A drone of 2.75 kg stands on two cross-legs, each joining a pair of skids to the floor plate. Each leg is also the landing spring. Origin: on the floor's underside, midway across it and on the line of the leg's own screws, in mm, z up.

- Floor: vertical M3 screws at x ±22 and ±68, y 0; the plate ends at x ±76.
- Skids: 10 mm tubes along y, axes at x ±126, z −69, held around y −18.5 so that they neither slide nor turn.
- Openings in the body's sides, at x ±81, are 21.5 wide, centred at y −1, and reach down to z −14.
- Hard landing: a peak of 180 N up at each skid. The body may sink 12 before it touches.
- Grass and hard floors, dry.
- Quantity: 40 a year.

The leg has to bend and come back, so it is one arch of powder-printed PA12, which is tough and yields at about 45 MPa. Printing also builds the skid sleeves in, at their sideways rake, without a mould.

The arch is 18 × 7 mm. A rib 14 mm wide adds 4 mm of depth under the floor and the knees, then fades out toward the feet, where bending is small. The back starts to curve away from the floor near x 72. There the landing gives 180 N × 54 mm over about 300 mm³, or 32 MPa. Without the rib, 18 × 7² / 6 = 147 mm³ would see 66 MPa and yield. The screw holes nearby leave about 230 mm³: up to 42 MPa, to be tested along with the sink.

The knees' radius is 30 mm. Each foot is a sleeve 31 mm long with a 10.5 mm bore, and an inboard boss for a threaded insert and set screw.

The part in build123d (millimetres):

```python
"""Strut. Here z is measured from the ground: the floor's underside, the brief's z 0, is at z 76."""

from build123d import *

SIDES = (-1, 1)  # left, right
BASE = (Align.CENTER, Align.CENTER, Align.MIN)
M3_CLEAR = 3.4
M3_INSERT = 4
SEAM_Z = 79
SIDE_X = 81
LUG_X = 68
STRUT_W = 18
STRUT_T = 7
STRUT_RAKE = 18.5
KNEE_X, KNEE_R, BELLY, BELLY_W = 89, 30, 4, 14
SKID_X, FOOT_D, FOOT_L, FOOT_BOSS, FOOT_BORE, FOOT_BLEND = 126, 14, 31, 10, 10.5, 3
SKID_Z = FOOT_D / 2
CLAMP_X = 22
FLOOR_T = 3
FLOOR_Z = SEAM_Z - FLOOR_T


def both_sides(half):
    return [*map(tuple, half), *[(-x, y) for x, y, *_ in reversed(half)]]


def strut_arch(width, over, under, under_foot):
    """A raked arch about the strut's middle line: its back lies over that line, and its underside comes nearer toward the feet."""
    rake = STRUT_RAKE / (FLOOR_Z - SKID_Z)
    foot, knee = Vector(SKID_X - 1, SKID_Z + 1), Vector(KNEE_X, FLOOR_Z - STRUT_T / 2)
    across = (knee - foot).normalized().rotate(Axis.Z, -90)
    mitre = Vector((1 - across.Y) / across.X, 1)
    with BuildPart() as arch:
        with BuildSketch(Plane.XZ):
            with BuildLine():
                back, belly = (FilletPolyline(*both_sides([foot + across * end, knee + mitre * k]), radius=KNEE_R + k) for k, end in ((over, over), (-under, -under_foot)))
                Line(back @ 0, belly @ 0)
                Line(back @ 1, belly @ 1)
            make_face()
        extrude(amount=2 * STRUT_W, both=True)
        with BuildSketch(Plane.YZ):
            Polygon(*[(s * width / 2 + (z - FLOOR_Z) * rake, z) for s, z in ((-1, 0), (1, 0), (1, SEAM_Z), (-1, SEAM_Z))], align=None)
        extrude(amount=2 * SKID_X, both=True, mode=Mode.INTERSECT)
        fillet([e for f in arch.faces() if abs(f.normal_at().Y) > 0.9 for e in f.edges()], 1.8)
    return arch.part


half, under = STRUT_T / 2, FLOOR_Z - STRUT_T - BELLY - 1
feet = [(s * SKID_X, -STRUT_RAKE, SKID_Z) for s in SIDES]
with BuildPart() as strut:
    add(strut_arch(STRUT_W, half, half, half))
    add(strut_arch(BELLY_W, half - 1, half + BELLY, half - 1.5))
    with Locations(*[(s * (SIDE_X + 3), -STRUT_RAKE * (FLOOR_Z - under) / (FLOOR_Z - SKID_Z), under) for s in SIDES]):
        Cylinder(2.8, 10)  # bosses under the knees
    fillet(strut.edges(Select.NEW), 2.3)
    with Locations(*feet):
        Cylinder(FOOT_D / 2, FOOT_L, rotation=(90, 0, 0))
    fillet(strut.edges(Select.NEW), FOOT_BLEND)
    for s, foot in zip(SIDES, feet):
        with Locations(foot):
            with Locations(Rot(0, -90 * s, 0)):
                Cylinder(M3_INSERT, FOOT_BOSS, align=BASE)
                Cylinder(M3_INSERT / 2, FOOT_BOSS, align=BASE, mode=Mode.SUBTRACT)
            Cylinder(FOOT_BORE / 2, FOOT_L, rotation=(90, 0, 0), mode=Mode.SUBTRACT)
    mouths = strut.edges().filter_by(GeomType.CIRCLE).filter_by(lambda e: abs(abs(e.arc_center.Y + STRUT_RAKE) - FOOT_L / 2) < 0.01)
    chamfer(mouths, 0.4)
    with Locations(*[(s * x, 0, FLOOR_Z) for x in (CLAMP_X, LUG_X) for s in SIDES]):
        Hole(M3_CLEAR / 2, STRUT_T + BELLY + 1)

result = strut.part
```
